This drum winds 50 m of 16 mm wire rope in four layers at most, wound either way, and pulls 89 kN on the first. Stations run from its middle; its machined ends lie at ±221 mm.

At −221 a clutch flange of 222 mm drives it with 7.1 kN m through eight 5/8-18 screws on a 196 mm circle. A 72 mm bushing enters 50.8 mm there. At the other end a 72 mm bushing has a collar, 88 × 5 mm, seated at +199.7, with its 55 mm shank further in. A fixed hub of 95 mm and its bushing reach in to +205, and two 25 mm drag shoes rub on the end face at 85 mm radius. A 60 mm shaft runs through.

The drum turns between feet 313.8 mm apart. The rope's end loops round a loose anchor, 46 mm across and 18 mm thick. Outdoor use; 300 a year.

I cast the drum in ductile iron on cores, then face and bore the ends. The barrel is 144.5 mm, nine rope diameters, which keeps the torque down. With 381 mm between flanges, four layers hold about 57 m beyond five dead wraps.

The 308 mm flanges stand 17.7 mm above the fourth layer and clear the feet by 2.9 mm. They thicken toward the barrel, which also gives draft.

A 100 mm hollow in the middle saves iron and leaves 22.25 mm of wall. A layer at full pull squeezes it to 89,000/(16 × 22.25) = 250 MPa on average, so a strong grade is needed.

Two tapered pockets, one for each way of winding, hold the anchor. They share an outlet at the clutch end, under the dead wraps. Their roofs are 15 mm thick at most and are the weak place under several layers at full pull. A 104 mm recess takes the fixed hub.

The model, in FreeCAD:

```python
"""Drum."""

import math

import FreeCAD as App
import Part
from FreeCAD import Vector

IN = 25.4
UNF_58 = (15.88, IN / 18, 14.5, 16.5)
BLEND = 3
BARREL_D, FLANGE_D, WIDTH, FLANGE_CONE, FLANGE_X = 144.5, 308, 381, 6, 212
DRUM_END, DRUM_BOSS_D = 221, 222  # raised ends, by which the mill holds it
CORE_D, HOLLOW_D, HOLLOW_X = 66, 100, 86  # a layer at full pull gives 250 MPa on average, and 295 at the hollow's surface, in iron of grade 100-70-03
RECESS_D = 104  # takes the hub of the gear housing
POCKET_X, POCKET_R, POCKET_W, POCKET_SPREAD = 140, 47, 20, 45  # both rope pockets lie at the clutch end, under the five dead wraps
POCKET_SECTIONS = ((-65, 71, 30), (-26, 60, 0), (35, 42, 0))  # station, width, and the roof's rise, which blunts its lip
OUTLET_L, OUTLET_SECTIONS = 48, ((50, 10), (75, 60))  # radius and width of the rope's outlet, which both pockets share
POCKET_TURN = 53
WORM_X = 304.5
GEAR_HUB = 73
BUSH_D = 72
BUSH_L = 63.5
COLLAR_T = 5
BUSH_SHANK = 55
THRUST_T = 3
END_PLAY = 0.3
SPIGOT_L = 12.7
SEAT_IN_X = WORM_X - GEAR_HUB / 2 - THRUST_T - COLLAR_T
SEAT_DRUM_X = SEAT_IN_X - BUSH_SHANK - END_PLAY - COLLAR_T
CLUTCH_PCD = 196

SIDES = (-1, 1)  # a pocket each for overwound and underwound rope; it is drawn with the rope leaving along z, then turned across the drum

ORIGIN, X_AXIS, Y_AXIS, Z_AXIS = Vector(0, 0, 0), Vector(1, 0, 0), Vector(0, 1, 0), Vector(0, 0, 1)


def outline(points):
    """Draws a closed wire in the xy plane through points of (x, y) or (x, y, fillet)."""
    corners = [Vector(p[0], p[1], 0) for p in points]
    count = len(points)
    starts, ends, arcs = [], [], []
    for i, corner in enumerate(corners):
        if len(points[i]) == 2:
            starts.append(corner)
            ends.append(corner)
            arcs.append(None)
            continue
        size = points[i][2]
        back = (corners[i - 1] - corner).normalize()
        ahead = (corners[(i + 1) % count] - corner).normalize()
        half_angle = back.getAngle(ahead) / 2
        reach = size / math.tan(half_angle)
        start, end = corner + back * reach, corner + ahead * reach
        middle = corner + (back + ahead).normalize() * (size / math.sin(half_angle) - size)
        starts.append(start)
        ends.append(end)
        arcs.append(Part.Arc(start, middle, end).toShape())
    edges = []
    for i in range(count):
        if arcs[i]:
            edges.append(arcs[i])
        edges.append(Part.LineSegment(ends[i], starts[(i + 1) % count]).toShape())
    return Part.Wire(edges)


def spin(points):
    """Revolves a half section of (radius, height) or (radius, height, fillet) about z."""
    return Part.Face(outline(points)).revolve(ORIGIN, Y_AXIS, 360).rotated(ORIGIN, X_AXIS, 90)


def rod(d, z0, z1):
    return Part.makeCylinder(d / 2, z1 - z0, Vector(0, 0, z0))


def both_ends(half):
    return [(r, -z, *blend) for r, z, *blend in reversed(half)] + half


def rounded(width, height):
    x, y = width / 2, height / 2
    return outline([(-x, -y, 4), (x, -y, 4), (x, y, 4), (-x, y, 4)])


def drum_cores():
    """The hollow of the barrel, and the two tapered pockets with their outlet; in one of them the rope wedges round its anchor."""
    half = [(HOLLOW_D / 2, HOLLOW_X - (HOLLOW_D - CORE_D) / 2, 10), (CORE_D / 2, HOLLOW_X, 10), (CORE_D / 2, DRUM_END), (0, DRUM_END)]
    hollow = spin(both_ends(half))
    pocket = Part.makeLoft([
        rounded(POCKET_W + rise, width).translated(Vector(rise / 2, 0, z))
        for z, width, rise in POCKET_SECTIONS
    ], True, True)
    pockets = Part.makeLoft([
        rounded(width, OUTLET_L).translated(Vector(0, 0, r))
        for r, width in OUTLET_SECTIONS
    ], True, False)
    pockets = pockets.rotated(ORIGIN, X_AXIS, 90).translated(Vector(0, 0, -POCKET_X))
    for s in SIDES:
        pockets = pockets.fuse(
            pocket.rotated(ORIGIN, X_AXIS, s * 90)
            .translated(Vector(POCKET_R, 0, -POCKET_X))
            .rotated(ORIGIN, Z_AXIS, s * POCKET_SPREAD - 90)
        )
    return hollow, pockets


def drum_form():
    return spin(both_ends([(BARREL_D / 2, WIDTH / 2, BLEND), (FLANGE_D / 2, WIDTH / 2 + FLANGE_CONE, 2), (FLANGE_D / 2, FLANGE_X),
                           (DRUM_BOSS_D / 2, FLANGE_X), (DRUM_BOSS_D / 2, DRUM_END), (0, DRUM_END)]))


hollow, pockets = drum_cores()
drum_hole = rod(UNF_58[0], -DRUM_END, 10 - WIDTH / 2).translated(Vector(CLUTCH_PCD / 2, 0, 0))
drum_holes = Part.makeCompound([
    drum_hole.rotated(ORIGIN, Z_AXIS, i * 360 / 8 - POCKET_TURN) for i in range(8)
])

result = (
    drum_form()
    .cut(hollow)
    .cut(pockets)
    .cut(rod(RECESS_D, SEAT_DRUM_X, DRUM_END))
    .cut(rod(BUSH_D, SEAT_DRUM_X - BUSH_SHANK - 2, DRUM_END))
    .cut(rod(BUSH_D, -DRUM_END, -DRUM_END + BUSH_L - SPIGOT_L))
    .cut(drum_holes)
    .removeSplitter()
)
Part.show(result)
```
